- A router's table girder ends above a leg of the base. This part must make that end rigid, because a hinged end would let the table sag.
- Datum: the frame's outer end, and the top of the leg.
- The leg top is 100 mm long. An upright plate, already there, takes the first 20 mm.
- The girder's underside is 50 mm above the leg and 50 mm wide, with its long edges rounded to 6 mm. It overhangs the leg's inner side by 20 mm; there a crossing tube lies flush with the leg top for the first 80 mm.
- A moving crossbar comes within 120 mm of the datum; stay clear of it.
- Load from table and gantry: 450 N m of end moment along the girder, with 1.5 kN down.
- All neighbours are weldable steel. 800 a year.

A rigid end needs length along the girder, so the foot uses all of the leg top's length that the plate leaves: 80 mm. It ends 100 mm from the frame's end, 20 mm short of the crossbar.

I take S235 rectangular tube, 80 x 50 x 4 mm, and stand a 50 mm length on end. Its 50 mm width matches the girder, so the side walls stand under the girder's rounded edges, and a weld fills the groove along each.

Counting the foot alone, 450 N m on the whole tube's section modulus of about 19,600 mm³ gives 23 MPa. At the leg less of it holds: no weld reaches under the wall that stands against the upright plate, and beyond the crossing tube the inner corner hangs free over 20 x 20 mm. The walls that are left have about 8,800 mm³, which gives 51 MPa. The downward load adds under 3 MPa over their area. S235 yields at 235 MPa, so the foot holds. A solid block would be heavier and gain nothing useful.

The only operation is sawing, with both ends square for welding.

The part in build123d (millimetres):

```python
"""Girder foot. Builds the girder's end into the leg. Between such feet 150 kg on the table and the gantry sag it by 0.2 mm; its own weight's sag is milled out. The origin is the foot's middle, 60 mm in from the frame's outer end and 25 mm above the leg; Y runs along the girder, Z up"""

from build123d import *

LEG = 100
TUBE_WALL = 2.5
TUBE_R = 4
RISER_T = 20
RISER_H = 50
GIRDER_W = 50
GIRDER_WALL = 4
GIRDER_R = 6
GIRDER_FOOT_L = LEG - RISER_T


def tube(plane, w, h, length, wall=TUBE_WALL, r=TUBE_R):
    with BuildSketch() as section:
        RectangleRounded(w, h, r)
        RectangleRounded(w - 2 * wall, h - 2 * wall, r - wall, mode=Mode.SUBTRACT)
    extrude(plane * section.sketch, length / 2, both=True)


with BuildPart() as p:
    tube(Plane.XY, GIRDER_W, GIRDER_FOOT_L, RISER_H, GIRDER_WALL, GIRDER_R)

result = p.part
```
